The pilot's camera rides on one of a drone's landing legs, and we need the bracket between them.

Origin: on the leg's axis, at the bracket's mid-height; x forward, z up. The leg is a 25 mm tube that leans 21° from upright, its top toward +y. It must not be drilled. The camera hangs between two flat cheeks, whose inner faces are 30 mm apart and centred on y = 0. On each side an M3 screw at x 32, z -11 is the pivot, and a second at x 60, z -11 runs in an arc slot and holds the tilt. The screws enter 5.5 mm. The cheeks swing through 45° beside the bracket, up to z 40, and carry the camera from below its front end to ahead of it.

Camera and cheeks weigh less than 0.2 kg, but the leg shakes with eight rotors, and the view must not droop. Outdoors. One per craft, 30 a year.

The load is tiny; what counts is that the leg's angle and the tilt screws agree. I mill it from one block of 6061, with the leg's bore cut on an angle plate.

The block round the leg is 36 by 48 mm and 34 high. The 25.2 mm bore wanders 6.5 mm to each side over that height, which is why the block is longer in y. At the thinnest place 2.5 mm of wall remains. An M5 set screw from behind grips the tube, so the leg stays undrilled and the bracket can slide for adjustment.

An arm, 30 mm wide, runs forward to x 65 and fills the space between the cheeks, so they clamp on broad flat faces and hold their tilt by friction. A pocket, 34 by 22 mm and 20 deep, lightens it from above. It stops at z -3, so the four M3 holes at z -11 lie in solid metal, with 7 mm of thread. With a closed floor the pocket would hold 14 ml of rain outdoors, which could freeze there. So a 5 mm hole drains it, down through the floor at x 46, y 0, midway between the M3 holes and clear of them. The block's top and outer face are recessed by 1.5 mm between 3 mm ribs.

The model, in CadQuery:

```python
"""Camera bracket."""

import cadquery as cq

TAP_DRILL = {3: 2.5, 4: 3.3, 5: 4.2}
PITCH = {3: 0.5, 4: 0.7, 5: 0.8, 6: 1.0, 12: 1.5}
TUBE_D = 25
TUBE_BORE = TUBE_D + 0.2
SPLAY = 21
BRACKET = (36, 48, 34)
BRACKET_ARM = (65, 30)
BRACKET_ROUND = 7.5
BRACKET_RIB, BRACKET_RIB_H = 3, 1.5  # a rib stands proud at each end of the block round the leg
TILT_AT = (32, -11)
TILT_SLOT_R = 28


def bracket_outline():
    (x, y), (reach, arm) = (BRACKET[0] / 2, BRACKET[1] / 2), (BRACKET_ARM[0], BRACKET_ARM[1] / 2)
    side = [(-x, -y), (x, -y), (x, -arm), (reach, -arm)]
    return side + [(a, -b) for a, b in side[::-1]]


BRACKET_TAP = 7
BRACKET_POCKET = (42, 34, 22, 20)  # x of its middle, length, width, depth
BRACKET_DRAIN = 5  # lets rain out through the pocket's floor, midway between the tilt screws


def bracket_pocket():
    return (
        cq.Workplane("XY", origin=(BRACKET_POCKET[0], 0, BRACKET[2] / 2 - BRACKET_POCKET[3]))
        .rect(*BRACKET_POCKET[1:3])
        .extrude(BRACKET_POCKET[3])
        .edges("|Z")
        .fillet(BRACKET_ROUND)
    )


def bracket_taps(diameter, depth):
    """Holes for the tilt screws, into both sides of the arm."""
    taps = cq.Workplane("XY")
    for way in (-1, 1):
        taps = taps.add(
            cq.Workplane("XZ", origin=(TILT_AT[0], way * BRACKET_ARM[1] / 2, TILT_AT[1]))
            .pushPoints([(0, 0), (TILT_SLOT_R, 0)])
            .circle(diameter / 2)
            .extrude(way * depth)
        )
    return taps.combine()


bracket = (
    cq.Workplane("XY")
    .polyline(bracket_outline())
    .close()
    .extrude(BRACKET[2] / 2, both=True)
    .edges("|Z and (not (<X or >X or <Y or >Y))")
    .fillet(BRACKET_ROUND)
    .edges("|Z and (<X or >X or <Y or >Y)")
    .fillet(1)
)
bracket = bracket.cut(bracket_pocket())

drain = (
    cq.Workplane("XY", origin=(TILT_AT[0] + TILT_SLOT_R / 2, 0, 0))
    .circle(BRACKET_DRAIN / 2)
    .extrude(BRACKET[2], both=True)
)
bracket = bracket.cut(drain)

between_ribs = BRACKET[0] - 2 * BRACKET_RIB
top = cq.Workplane("XY", origin=(0, 0, BRACKET[2] / 2 - BRACKET_RIB_H / 2)).box(
    between_ribs, BRACKET[1], BRACKET_RIB_H
)
side = cq.Workplane("XY", origin=(0, -BRACKET[1] / 2 + BRACKET_RIB_H / 2, 0)).box(
    between_ribs, BRACKET_RIB_H, BRACKET[1]
)
bracket = bracket.cut(top).cut(side)

tube = (
    cq.Workplane("XY")
    .circle(TUBE_BORE / 2)
    .extrude(BRACKET[1], both=True)
    .rotate((0, 0, 0), (1, 0, 0), -SPLAY)
)
bracket = bracket.cut(tube)

bracket = bracket.cut(bracket_taps(3, BRACKET_TAP + 2 * PITCH[3]))
bracket = bracket.cut(bracket_taps(TAP_DRILL[3], BRACKET_TAP + 4 * PITCH[3]))

bracket = bracket.cut(cq.Workplane("YZ").circle(2.5).extrude(-BRACKET[0]))

result = bracket
```
